- Front lower edge of the sheet-metal hood on a machine cabinet. It closes the strip under the hood's sloping front and seats the hood on the frame.
- Datum: the middle of the cabinet's front face, level with the top of the front header.
- The hood's 45° slope, 1.5 mm thick, starts at the front face with its outer edge 25 mm up. The fascia becomes part of the hood.
- The header lies 18 to 38 mm behind the front face. Three M5 screws come up through its top wall, 28 mm behind the face, at -800, -120 and +800 mm. Nobody can hold a nut above them.
- The frame leaves 1,676 mm between its ends.
- From -776 to -281 mm the hood has a well for a keyboard tray, with its floor 22 mm up. Nothing may stand above that floor.
- Load: half of about 45 kg, 220 N along the length.
- 25 a year.

One bend does both jobs: an upright leg closes the front, and a level leg sits on the header.

The part is an angle of 1.5 mm DC01, laser cut, folded, welded under the hood's slope and powder coated with it. At 1,674 mm it has 1 mm free at each end.

The upright leg is 23.9 mm high, which is the 25 mm to the eaves less 1.5 × cos 45° = 1.1 mm for the edge of the slope's sheet. Along the keyboard well it is cut down to 22 mm, level with the floor.

The lower leg is 38 mm deep. It covers the header's full 20 mm. The 220 N comes down the upright leg, about 20 mm in front of where the lower leg bears, and bends the lower leg. Along the 495 mm of the keyboard well no slope stands on it, which leaves 1,674 - 495 = 1,179 mm to carry: 220 × 20 = 4,400 N mm on 1,179 × 1.5² / 6 = 442 mm³ is 10 MPa, and DC01 yields at 140 MPa or more.

Three 6.4 mm holes take clinched M5 nuts. The screws are driven from below and the nuts are out of reach once the hood is on, so they have to be captive. Sheet of 1.5 mm is too thin to tap for M5.

The model, in build123d:

```python
"""Hood fascia. Welded under the front slopes along the eaves."""

from math import cos, radians
from build123d import *

TUBE = 38
SHEET = 1.5
BEND_R = 1.5
GAP = 2
GEN_L = 1752
HEAD_Z = 1029
EAVE_Z = 1054
SLOPE_ANGLE = 45
GEN_X = GEN_L / 2
GEN_SPAN = GEN_L - 2 * TUBE
MONITOR_WELL = (100, 595, 360, 1051)
HOOD_SCREWS, HOOD_SCREW_IN = (-800, -120, 800), 28
RIGHT = (1, 0, 0)
BACK = (0, 1, 0)
UP = (0, 0, 1)
CUT = Mode.SUBTRACT


def at(origin, z=UP, x=None):
    """The place whose z axis points along z."""
    return Plane(origin, x_dir=x or (BACK if abs(z[0]) == 1 else RIGHT if z[0] == 0 else UP), z_dir=z).location


def block(x0, x1, y0, y1, z0, z1, mode=Mode.ADD):
    with Locations((min(x0, x1), min(y0, y1), min(z0, z1))):
        Box(abs(x1 - x0), abs(y1 - y0), abs(z1 - z0), align=Align.MIN, mode=mode)


def rods(d, starts, way, length, mode=Mode.ADD):
    if starts:
        with Locations([at(start, way) for start in starts]):
            Cylinder(d / 2, length, align=(Align.CENTER, Align.CENTER, Align.MIN), mode=mode)


def disc(d, z0, z1, centres=((0, 0),), mode=Mode.ADD):
    rods(d, [(x, y, z0) for x, y in centres], UP, z1 - z0, mode)


def holes(d, z0, z1, centres=((0, 0),)):
    disc(d, z0, z1, centres, CUT)


def outline(points, plane=Plane.XY):
    """A face through points (u, v), or (u, v, radius) where the corner is rounded."""
    with BuildSketch(plane) as face:
        Polygon(*[p[:2] for p in points], align=None)
        for p in points:
            if len(p) > 2:
                fillet(face.vertices().sort_by_distance((*p[:2], 0))[0], p[2])
    return face.sketch


def prism(points, start, end, plane=Plane.XY, mode=Mode.ADD):
    extrude(outline(points, plane.offset(start)), end - start, dir=plane.z_dir, mode=mode)


def folded(line, t=SHEET, radius=BEND_R):
    """The section of a bent sheet: one face follows the line, the metal lies to its left."""
    points = [Vector(p) for p in line]
    ways = [(b - a).normalized() for a, b in zip(points, points[1:])]
    near, far = [], []
    for p, before, after in zip(points, [ways[0], *ways], [*ways, ways[-1]]):
        q = p + Vector(UP).cross(before + after) * (t / (1 + before.dot(after)))
        turn = before.cross(after).Z
        radii = [(), ()] if abs(turn) < 1e-6 else [(radius + t,), (radius,)][::1 if turn > 0 else -1]
        near.append((p.X, p.Y, *radii[0]))
        far.append((q.X, q.Y, *radii[1]))
    return near + far[::-1]


HOOD_L = GEN_SPAN - GAP

high, (left, right, _, floor) = EAVE_Z - HEAD_Z - SHEET * cos(radians(SLOPE_ANGLE)), MONITOR_WELL
with BuildPart() as fascia:
    prism(folded([(0, high), (0, 0), (TUBE, 0)]), -HOOD_L / 2, HOOD_L / 2, Plane.YZ)
    block(left - GEN_X, right - GEN_X, 0, SHEET, floor - HEAD_Z, high, CUT)
    holes(6.4, 0, SHEET, [(x, HOOD_SCREW_IN) for x in HOOD_SCREWS])

result = fascia.part
```
